- Keeps a full 5 litre bottle from toppling when the machine is stopped suddenly or bumped over a sill.
- The bottle is 160 mm in diameter and weighs 6 kg full; its centre of mass is about 130 mm above its base. It stands on a scale, in a cup 162 mm wide and 16 mm deep that keeps its foot in place, so nothing else may touch it in normal use.
- Measured from the bottle's axis: side walls at 155 mm left and right, a back wall 105 mm behind, the closed door's rear edge 118 mm in front.
- The bottle is lifted slightly and drawn out forwards.
- A removable bar, 260 x 24 mm, closes the front. It drops over two upright 8 mm pins, 118 mm to each side and 96 mm in front of the axis.
- Load: 60 N sideways for each g of shock. Peroxide drips.
- 100 a year.

Weighing rules out a strap or a spring, so I use a fixed fork with an opening of 168 mm: 4 mm clear all round the bottle. It sits 148 mm above the bottle's base, just over the centre of mass, so a leaning bottle meets it before it can topple.

The fork is a flat plate of 2 mm 316, laser cut. Ears reach both side walls and the rear edge meets the back wall, so it can be welded on three sides and needs no folds. The band is 26 mm wide beside the bottle and 21 mm behind it.

The prongs widen to 46 mm at the front to take the pins, in holes of 8.2 mm. They end 108 mm in front of the axis, 10 mm short of the door, with corners rounded to 8 mm for the hands that reach in.

The part in build123d (millimetres):

```python
"""Bottle yoke. Welded to the bay's three walls above the full bottle's centre of mass. It stands clear of the bottle, which is weighed.
The origin lies 157 mm behind the bottle's axis, on the plate's underside; the front is towards -Y."""

from build123d import *

SHEET = 2
BAY_W = 310
BAY_BACK = -52
BOTTLE_D = 160
BOTTLE_Y = -157
YOKE_Z, YOKE_PLAY, YOKE_BAND, YOKE_EAR_Y, YOKE_EAR_W = 704, 4, 26, -200, 30
GATE_L = 260
GATE_W = 24
GATE_PIN = 8
GATE_PIN_X = 118
GATE_Y = BOTTLE_Y - BOTTLE_D / 2 - YOKE_PLAY - GATE_W / 2
SIDES = (-1, 1)
UNDER = (Align.CENTER, Align.CENTER, Align.MAX)


def pierce(places, d, origin=Location(), depth=8):
    """Holes at these places of the product, in the piece that stands at origin."""
    with Locations([origin.inverse() * place * Pos(0, 0, 1) for place in places]):
        Cylinder(d / 2, depth + 1, align=UNDER, mode=Mode.SUBTRACT)


YOKE_AT = Pos(0, 0, YOKE_Z)
GATE_PINS = [Pos(i * GATE_PIN_X, GATE_Y, YOKE_Z) for i in SIDES]

inner, front = BOTTLE_D / 2 + YOKE_PLAY, GATE_Y - GATE_W / 2
with BuildPart() as yoke:
    with BuildSketch() as outline:
        with Locations((0, BOTTLE_Y)):
            Circle(inner + YOKE_BAND)
            Rectangle(2 * (inner + YOKE_BAND), BOTTLE_Y - front, align=(Align.CENTER, Align.MAX))
        with Locations((0, YOKE_EAR_Y)):
            Rectangle(BAY_W, YOKE_EAR_W)
            Rectangle(GATE_L, YOKE_EAR_Y - front, align=(Align.CENTER, Align.MAX))
        split(bisect_by=Plane.XZ.offset(-BAY_BACK))
        with Locations((0, front)):
            SlotCenterToCenter(2 * (BOTTLE_Y - front), 2 * inner, rotation=90, mode=Mode.SUBTRACT)
        fillet(outline.vertices().group_by(Axis.Y)[0], 8)
    extrude(amount=SHEET)
    pierce([place * Pos(0, 0, SHEET) for place in GATE_PINS], GATE_PIN + 0.2, YOKE_AT)

result = yoke.part
```
